- Joins an air cylinder's rod fork to a plate near the wearer's ankle.
- Fork: 24 mm wide over two ears of 6 mm, with 12 mm holes.
- Between the ears: bronze bushes, 11.4 mm over their flanges. Their bore is 12 mm before pressing and closes by 0.03.
- Load: 754 N across the pin at top air pressure, while the fork swings through about 57 degrees. If the foot slips under full pressure, the pin also has to stop the leg: 29 J within the cylinder's 19 mm cushion, or 1.5 kN on average.
- The joint is greased. Sweat and floor dirt reach it.
- A fitter must be able to take the pin out with hand tools.
- It rides on the leg, so each gram counts.
- 20 a year.

The pin turns in bronze next to a sweating leg, so I use 303 stainless, which also turns well. It is 11.91 mm in diameter, free in bushes that have closed to 11.97. A head of 15 x 2.5 mm stops it on one side. On the other, a groove 10 mm in diameter and 1.25 wide takes a standard E-clip, 0.2 mm beyond the fork, so a screwdriver frees it. Strength is no issue. Each half of the 754 N acts about 6 mm from the next, which bends the pin by 2.3 N m. Even drilled out to 6.5 mm it sees only 15 MPa. A slip of the foot brings 31 MPa on average. The cushion's peak is higher, but 303 yields at 205 MPa or more, which takes 10 kN. The bore is drilled from the clip end, stops short of the head, and leaves 1.75 mm of wall under the groove.

CAD program (CadQuery, mm):

```python
"""Lower pin."""

import math
import cadquery as cq

FORK_W = 24
PIN_D, PIN_PLAY = 12, 0.09  # the bushes close by 0.03 when they are pressed in
PIN_HEAD_D, PIN_HEAD_T = 15, 2.5
CLIP_GROOVE_D, CLIP_GROOVE_W, CLIP_END = 10, 1.25, 2.5  # DIN 6799 size 10
PIN_BORE = 6.5


def drilled(d, depth, top):
    """What a drill takes out."""
    r = d / 2
    tip = depth + r / math.tan(math.radians(59))
    return (
        cq.Workplane("XZ")
        .polyline([(0, top), (r, top), (r, top - depth), (0, top - tip)])
        .close()
        .revolve(360, (0, 0, 0), (0, 1, 0))
    )


def pin_section(length, head_d=PIN_HEAD_D):
    r, head = (PIN_D - PIN_PLAY) / 2, head_d / 2
    return [(r - 0.8, length), (r, length - 0.8), (r, 0), (head, 0), (head, 0.5 - PIN_HEAD_T), (head - 0.5, -PIN_HEAD_T)]


def clip_pin_length(grip):
    return grip + 0.2 + CLIP_GROOVE_W + CLIP_END


grip = FORK_W

length = clip_pin_length(grip)
clip_groove = (
    cq.Workplane("XY")
    .workplane(offset=length - CLIP_END)
    .circle(PIN_D)
    .circle(CLIP_GROOVE_D / 2)
    .extrude(-CLIP_GROOVE_W)
)
pin = (
    cq.Workplane("XZ")
    .polyline([(0, length), *pin_section(length), (0, -PIN_HEAD_T)])
    .close()
    .revolve(360, (0, 0, 0), (0, 1, 0))
    .cut(clip_groove)
    .cut(drilled(PIN_BORE, length - PIN_HEAD_T, length))
)

result = pin
```
